- Holds the outer ring of a crossed roller bearing in a robot joint's housing.
- Datum: the ring's exposed face. The ring is 175 mm across and stands 0.2 mm out of the housing.
- Housing: cast aluminium, 200 mm across at this end.
- Inside, a hub and spacer of 151 mm turn with the arm.
- In front, the next link's face turns 9.5 mm from the datum. A face seal, 165 to 169 mm across, is glued to this part and rubs on that link.
- Tilting moment on the bearing: 1500 Nm at peak.
- Yearly number: 600.

A flat ring does the job: 200 mm outside, 164 mm inside, 8 mm thick. It leaves a 1.5 mm gap to the turning link, which the face seal closes. Since the bearing stands 0.2 mm proud, the ring presses on it before it can meet the housing.

Screw heads must not stick out into that gap, so they are countersunk. I use 32 M5 on a 187 mm circle. Tightening them dishes the ring until its rim touches the housing too, and the ring then levers on that rim, 12.5 mm from the bearing's edge and 6.5 mm from the screws. The tilting moment pushes the bearing's edge out with at most 4 × 1500 / (32 × 0.175) = 1.07 kN per screw, and so adds at most 1.07 × 12.5 / 6.5 = 2.1 kN to one screw. That is 145 MPa on an M5's 14.2 mm², which grade 8.8 bears easily. Each screw must be tightened to more than 2.1 kN, so that the bearing stays pressed.

The screws pull 6 mm outside the bearing's rim, which bends the ring. 7075 yields at nearly twice the stress of 6061, hence the dearer alloy. The ring is laser-cut, then drilled. The countersinks leave only 0.7 mm to the outer edge, so the drilling must be well centred.

The model, in FreeCAD:

```python
"""Retainer 50. Bears on the bearing's split outer ring, which stands out of the housing, and so presses it shut.

z = 0 is the next link's face, and z runs toward the housing; the datum, the outer ring's exposed face, is at z = 9.5.
"""

from math import cos, radians, sin
import FreeCAD as App
import Part
from FreeCAD import Vector

SEAM = 1.5
neck_d = 200
roller = (140, 175, 16)
land, retainer = 5.5, 8
ret_pcd, ret_m, ret_n = 187, 5, 32
CLEAR = {2.5: 2.9, 3: 3.4, 4: 4.5, 5: 5.5, 6: 6.6, 8: 9, 10: 11, 12: 13.5, 14: 15.5, 16: 17.5}
Z = Vector(0, 0, 1)


def polar(r, angle, z=0):
    return Vector(r * cos(radians(angle)), r * sin(radians(angle)), z)


def circle_of(pcd, n, z=0):
    """n places on a pitch circle, half a step off the x axis."""
    return [polar(pcd / 2, (k + 0.5) * 360 / n, z) for k in range(n)]


def spin(profile):
    """Revolves an (r, z) profile about the z axis."""
    points = [Vector(r, 0, z) for r, z in profile]
    return Part.Face(Part.makePolygon(points + points[:1])).revolve(Vector(0, 0, 0), Z, 360)


ring = Part.makeCylinder(neck_d / 2, retainer, Vector(0, 0, SEAM))
ring = ring.cut(Part.makeCylinder(roller[1] / 2 - land, retainer + 2, Vector(0, 0, SEAM - 1)))

r = CLEAR[ret_m] / 2
sink = 2.24 * ret_m + 0.4
tool = spin([(0, -3), (sink / 2, -3), (sink / 2, 0), (r, sink / 2 - r), (r, retainer + 1), (0, retainer + 1)])

result = ring.cut([tool.translated(p) for p in circle_of(ret_pcd, ret_n, SEAM)])
Part.show(result)
```
